- Guides the end of a push rod that locks a cabinet door at its sill or lintel.
- It sits on a flat face of the door, 2 mm steel sheet, which is the datum. The rod is 8 mm round steel and slides 24.3 mm, with its axis 9 mm above the face.
- The face has two pilot holes for 4.2 mm tapping screws with 8 mm heads, 13.5 mm to either side of the rod's axis.
- The rod is pushed with 100 N. Its tip tapers by 2.5 mm over 10 mm and wedges into a fixed hole, which gives up to 100 x 10 / 2.5 = 400 N sideways, away from the face. That acts 41 mm beyond the guide's middle; the rod's other support is 653 mm back. The guide so takes 400 x 694 / 653 = 425 N.
- Moved by hand, without regular greasing.
- 600 a year.

The guide must hold a sliding rod 9 mm above a sheet face against a pull of 425 N. It is milled from 6061-T6 and left bare; how its bore wears under the steel rod is still to be tested.

- **Bore:** 8.3 mm for the 8 mm rod, over a length of 28 mm.
- **Wall:** the body is 12 mm wide and rounded over the rod, which leaves 1.85 mm beside the bore. The pull gives 425 / (2 x 1.85 x 28) = 4.1 N/mm² there.
- **Foot:** 36 x 28 mm and 4 mm thick, with two 4.6 mm holes for the screws, one on each side of the rod, so they share the pull evenly.
- **Fillets:** 3.5 mm between foot and body. They end 9.5 mm from the axis, just where the 8 mm screw heads begin.

End, outline and bore are milled in one clamping, so the bore lies true to the foot.

The part in OpenSCAD (millimetres):

```openscad
// Rod guide.

$fn = 96;

SMALL_CLEAR = 4.6;
CHANNEL_Z = 24;
ROD_Z = 33;
GUIDE_SIZE = [36, 28, 4];
GUIDE_BORE = 8.3;
GUIDE_SCREWS = [[-13.5, 0], [13.5, 0]];

w = GUIDE_SIZE[0];
length = GUIDE_SIZE[1];
t = GUIDE_SIZE[2];
axis = [0, ROD_Z - CHANNEL_Z];
boss_d = 12;
fillet_r = 3.5;
eps = 0.01;

// Cross-section: x across the guide, y up from the door's face.
module profile() {
    difference() {
        union() {
            // Fillets only the inner corners between plate and boss.
            offset(r = -fillet_r) offset(delta = fillet_r) {
                translate([-w / 2, 0]) square([w, t]);
                translate([-boss_d / 2, 0]) square([boss_d, axis[1]]);
            }
            translate(axis) circle(d = boss_d);
        }
        translate(axis) circle(d = GUIDE_BORE);
    }
}

difference() {
    rotate([90, 0, 0])
        linear_extrude(height = length, center = true)
            profile();
    for (p = GUIDE_SCREWS)
        translate([p[0], p[1], -eps])
            cylinder(d = SMALL_CLEAR, h = t + 2 * eps);
}
```
